Design the rear shell of a watertight connector. It covers the terminals, gathers five 6 AWG conductors toward the conduit, and slides back along them for wiring.

Datum: the joint with the front housing, z forward.
- Front: a spigot 70 mm across and 6.5 long enters, carrying an O-ring 69 x 2.5. Four 3.5 x 38 mm screws on a 57 mm square come from behind and need 8 mm beyond the joint.
- Inside: terminals reach z -40.3 and 31 mm from the axis, or 32 ahead of z -26.
- Rear: an M48 x 1.5 nut occupies z -159 to -144 and must seat at z -145.5. Two radial screws in it, points 22.5 mm from the axis at z -150, must lock it at any angle.
- An adapter nose, 40.7 mm across, enters from z -159 to -140 and seals on your bore with an O-ring 37 x 2.5 in a groove 37.2 mm across.

The conduit pulls with 667 N. Outdoors, -25 to 40 °C. 10,000 a year.

Thread, pull and weather point to glass-filled nylon, PA6-GF30, injection moulded. The inside widens steadily forward, so one long core leaves through the front and the shell has no seam.

The collar is 30 mm long, which leaves 8 mm of each 38 mm screw for the housing. Its square corners carry the screws outside the seal, and they are cored to even out the walls. Scallops in the cone let a screwdriver reach the heads. The O-ring's seat is 73.8 mm across, squeezing the 2.5 mm cord to 1.9.

From 72 mm the cone narrows to 51, over 110 mm, with walls of about 3.5 mm. It ends in a shoulder at z -145.5 for the nut, followed by 13 mm of M48 thread. A ring groove 1.5 mm deep takes the lock screws at any angle. The wall under it is about 1.9 mm, and 667 N over that ring's 260 mm² is only 2.6 MPa. The tail's 41 mm bore guides the nose.

The model, in CadQuery:

```python
"""Back body."""

from math import radians, sqrt, tan
import cadquery as cq

WALL, PLAY, EDGE = 3, 0.3, 0.8
LEAST_DRAFT = 0.5
SPIGOT_R = 35
COLLAR_R, COLLAR_L, SQUARE, CORNER_R, PIP_D, PIP_H = 40, 30, 70, 6.5, 5, 0.8
SCREW_PITCH = SQUARE - 2 * CORNER_R
CONE_R, NECK_R, NECK_AT, SCALLOP_R, NOTCHES = 36, 25.5, -140.5, 5.5, 12
GLAND_D = 48
BODY_WALL = 3.5
TAIL_BORE_R = GLAND_D / 2 - BODY_WALL
SEAL_T = 2.5
SEAL_GAP = 1.9
SEAL_W = 3.4
NUT_AT = -159
NUT_L = 15
NUT_RECESS = 1.5
LOCK_Z = 9
THREAD_AT, TAIL_AT = NUT_AT + NUT_L - NUT_RECESS, NUT_AT + 0.5
SCREW_HOLE = 4
LOCK_D = 2.9
LOCK_DEPTH, LOCK_FLOOR = 1.5, 1  # groove in the body's thread for the lock screws' points


def turned(*points):
    """A solid of revolution about z from (radius, z) corners."""
    return cq.Workplane("XZ").polyline(points).close().revolve(360, (0, 0, 0), (0, 1, 0))


def tapered(r, z0, z1, draft=LEAST_DRAFT):
    """A round core or boss of radius r at z0, with draft toward z1."""
    return turned((0, z0), (r, z0), (r - tan(radians(draft)) * abs(z1 - z0), z1), (0, z1))


def drafted(outline, z1, draft=LEAST_DRAFT):
    """The outline, a sketch for a given inset, from z = 0 with draft toward z1."""
    inset = tan(radians(draft)) * abs(z1)
    end = outline(inset).moved(cq.Location((0, 0, z1)))
    return cq.Workplane("XY").placeSketch(outline(0), end).loft(ruled=True)


def collar(inset):
    """The round collar with its four screw corners."""
    r, side = COLLAR_R - inset, SQUARE - 2 * inset
    return (
        cq.Sketch()
        .rect(side, side)
        .vertices()
        .fillet(CORNER_R - inset)
        .reset()
        .circle(r)
        .clean()
        .reset()
        .vertices()
        .filter(lambda v: abs(v.Y) > 1 and v.Center().Length < r + 0.01)
        .fillet(1 + inset)
        .reset()
    )


def corner_core(inset):
    """The slot round a screw."""
    width = SCREW_HOLE + 2 * PLAY
    return cq.Sketch().slot(11 - width, width - 2 * inset, 90)


def body_room():
    """The inside of the back body, with the seats of both O-rings."""
    bore, seal, seat = SPIGOT_R + PLAY / 2, SPIGOT_R + SEAL_GAP, -SEAL_W - PLAY
    return turned((0, 0), (SPIGOT_R + SEAL_T + 0.1, 0), (seal, -1), (seal, seat), (bore, seat), (bore - PLAY, BODY_WALL + 1 - COLLAR_L),
                  (bore - 1.3, BODY_WALL - COLLAR_L), (CONE_R - BODY_WALL + PLAY, BODY_WALL - COLLAR_L), (NECK_R - BODY_WALL, NECK_AT),
                  (TAIL_BORE_R + PLAY / 2, NECK_AT - 1), (TAIL_BORE_R, TAIL_AT + 1.5), (0, TAIL_AT + 1.5))


body = turned((0, -COLLAR_L), (CONE_R, -COLLAR_L), (NECK_R, NECK_AT), (NECK_R, THREAD_AT), (GLAND_D / 2, THREAD_AT),
              (GLAND_D / 2, TAIL_AT + 1), (GLAND_D / 2 - 1, TAIL_AT), (TAIL_BORE_R + EDGE, TAIL_AT),
              (TAIL_BORE_R, TAIL_AT + 1.5), (0, TAIL_AT + 1.5))

# Scallops for the screwdriver, and notches round the neck
scallop = tapered(SCALLOP_R, -1.5 * COLLAR_L, 0).val()
body = body.cut(
    cq.Workplane("XY")
    .rarray(SCREW_PITCH, SCREW_PITCH, 2, 2)
    .eachpoint(lambda loc: scallop.moved(loc))
)
body = body.cut(
    cq.Workplane("XY", origin=(0, 0, THREAD_AT))
    .polarArray(NECK_R + PLAY, 180 / NOTCHES, 360, NOTCHES)
    .circle(0.5)
    .extrude(WALL)
)

# Groove on whose rear flank the lock screws wedge the nut against its shoulder, at any angle
floor, flank = GLAND_D / 2 - LOCK_DEPTH, NUT_AT + LOCK_Z - LOCK_D / 10
body = body.cut(turned((floor, flank), (floor + WALL, flank - WALL / 2), (floor + WALL, flank + LOCK_FLOOR + WALL / 2),
                       (floor, flank + LOCK_FLOOR)))

body = body.union(drafted(collar, -COLLAR_L).faces("<Z").edges().fillet(EDGE))
body = body.union(
    cq.Workplane("XZ")
    .center(0, -COLLAR_L / 2)
    .circle(PIP_D / 2)
    .extrude(COLLAR_R + PIP_H, both=True)
)
body = body.cut(body_room())

core = drafted(corner_core, BODY_WALL - COLLAR_L).val()
body = body.cut(
    cq.Workplane("XY")
    .polarArray(SCREW_PITCH / sqrt(2) + PLAY, 45, 360, 4)
    .eachpoint(lambda loc: core.moved(loc))
)
body = body.cut(
    cq.Workplane("XY")
    .rarray(SCREW_PITCH, SCREW_PITCH, 2, 2)
    .circle(SCREW_HOLE / 2)
    .extrude(-COLLAR_L)
)

result = body
```
